The vertical screw of a router head ends in a thrust bearing pair that is partly sunk in a top plate. Above it comes the motor. This part joins the two.

Heights from the plate's upper face, on the screw's axis:
- Bearing pair, 26 across, stands out 6. Its outer rings must be clamped down from above by an M30 x 1 ring, 7 long, whose lowest 2 are a plain nose 25.5 across.
- Lock nut, 18 across, from 6 to 14.
- Jaw coupling, 25 across, from 14.5 to 44.5. A key must reach its lower clamp screw, at 19.5 high and 8 behind the axis, from the left.
- NEMA 23 motor flange 2.5 above the coupling: pilot 38.1, holes on a 47.14 square.
- The plate is 12 thick and can be tapped.
- A cable arm is screwed to the rear, with M4 screws 20 apart at 30.5 high.
- Thrust: 1,190 N at a stall.

The stack adds up to 6 + 8 + 0.5 + 30 + 2.5 = 47 mm, so that is the height. A 57 mm square block matches the motor's flange.

I mill it from 6061-T6. From above come the motor's recess, a 31 mm bore for the coupling and the M30 x 1 thread; from below, a 26 mm H7 seat 4.5 deep that centres the block on the bearings.

Four M4 screws hold it to the plate, at 300 N each in a stall. Their heads sit in wells 16 deep, so 40 mm screws reach 9 mm into the plate. The wells lie on 42 x 30, between the motor's own threads and its pilot, and the motor covers them.

A 7 mm window on the left lets the key in. The wall behind the coupling is thick enough for the cable arm's threads, 10 deep.

CAD program (CadQuery, mm):

```python
"""Z motor mount."""

import cadquery as cq

LEAD_IN = 0.5  # chamfer at the mouth of every seat
PITCH = {4: 0.7, 5: 0.8, 30: 1.0}  # M30 is a fine thread
CLEARANCE = {4: 4.5}
COUNTERBORE = {4: 8}
MOTOR_PITCH = 47.14
MOTOR_PILOT = 38.1
THRUST = (10, 26, 8, 15.1)
COUPLING_L = 30
COUPLING_AT = 2.5
HUB_SCREW_AT = (8, 3, 5)
LOCK_THREAD_AT = 33
RETAINER_D = 30
RETAINER_TAP = 6.5
THRUST_SEAT_AT = LOCK_THREAD_AT + RETAINER_TAP + 3 * PITCH[RETAINER_D]
COUPLING_ROOM = 31
WINDOW_D = 7
WINDOW_AT = COUPLING_AT + COUPLING_L - HUB_SCREW_AT[2]  # down from the motor's flange; a key reaches the coupling's lower clamp screw here, from the left
X_Z = 317
SHELF_Z = 280
CARRIAGE_H = 149
Z_PLATE_T = 12
Z_TOP = X_Z + CARRIAGE_H / 2
MOUNT_W, MOUNT_H, MOUNT_R, MOUNT_SCREWS = 57, 47, 2, (42, 30)
WELL_DEPTH = 16
LINK_H = 24
X_CHAIN_Z = SHELF_Z + LINK_H / 2
X_CHAIN_RADIUS = 70
BRACKET_T = 3
BRACKET_SCREW = 17
X_BRACKET_PITCH = 20
X_BRACKET_Z = X_CHAIN_Z + 2 * X_CHAIN_RADIUS - LINK_H / 2 - BRACKET_T
BOTH = (-1, 1)


def corners(across, along):
    return [(u * across / 2, v * along / 2) for u in BOTH for v in BOTH]


def tapped(body, m, face, places, depth):
    """Blind threaded holes, with the tap drill three pitches deeper."""
    body = body.copyWorkplane(face).pushPoints(places).hole(m, depth)
    return body.copyWorkplane(face).pushPoints(places).hole(m - PITCH[m], depth + 3 * PITCH[m])


MOTOR_HOLES = corners(MOTOR_PITCH, MOTOR_PITCH)

top = cq.Workplane("XY", origin=(0, 0, MOUNT_H))
back = cq.Workplane("ZX", origin=(0, MOUNT_W / 2, 0))  # local x is up
left = cq.Workplane("ZY", origin=(-MOUNT_W / 2, 0, 0))  # local x is up

# The stepped bore: thrust bearing seat, retainer thread, coupling room and motor pilot
thrust_r = THRUST[1] / 2
core_r = (RETAINER_D - PITCH[RETAINER_D]) / 2
pilot_r = (MOTOR_PILOT + 0.1) / 2
seat_z = MOUNT_H - THRUST_SEAT_AT
thread_z = MOUNT_H - LOCK_THREAD_AT
bore = (
    cq.Workplane("XZ")
    .polyline([
        (0, 0),
        (thrust_r + LEAD_IN, 0),
        (thrust_r, LEAD_IN),
        (thrust_r, seat_z),
        (core_r, seat_z),
        (core_r, thread_z - RETAINER_TAP),
        (RETAINER_D / 2, thread_z - RETAINER_TAP),
        (RETAINER_D / 2, thread_z),
        (COUPLING_ROOM / 2, thread_z),
        (COUPLING_ROOM / 2, MOUNT_H - 2),
        (pilot_r, MOUNT_H - 2),
        (pilot_r, MOUNT_H - LEAD_IN),
        (pilot_r + LEAD_IN, MOUNT_H),
        (0, MOUNT_H),
    ])
    .close()
    .revolve(360, (0, 0), (0, 1))
)

mount = (
    cq.Workplane("XY")
    .box(MOUNT_W, MOUNT_W, MOUNT_H, centered=(True, True, False))
    .edges("|Z")
    .fillet(MOUNT_R)
    .cut(bore)
    .copyWorkplane(top)
    .pushPoints(corners(*MOUNT_SCREWS))
    .cboreHole(CLEARANCE[4], COUNTERBORE[4], WELL_DEPTH, MOUNT_H)
)
mount = tapped(mount, 5, top, MOTOR_HOLES, 13)
mount = tapped(
    mount,
    4,
    back,
    [(X_BRACKET_Z + BRACKET_SCREW - Z_TOP - Z_PLATE_T, s * X_BRACKET_PITCH / 2) for s in BOTH],
    10,
)
mount = (
    mount.copyWorkplane(left)
    .pushPoints([(MOUNT_H - WINDOW_AT, HUB_SCREW_AT[0])])
    .hole(WINDOW_D, MOUNT_W / 2 - 8)
)

result = mount
```
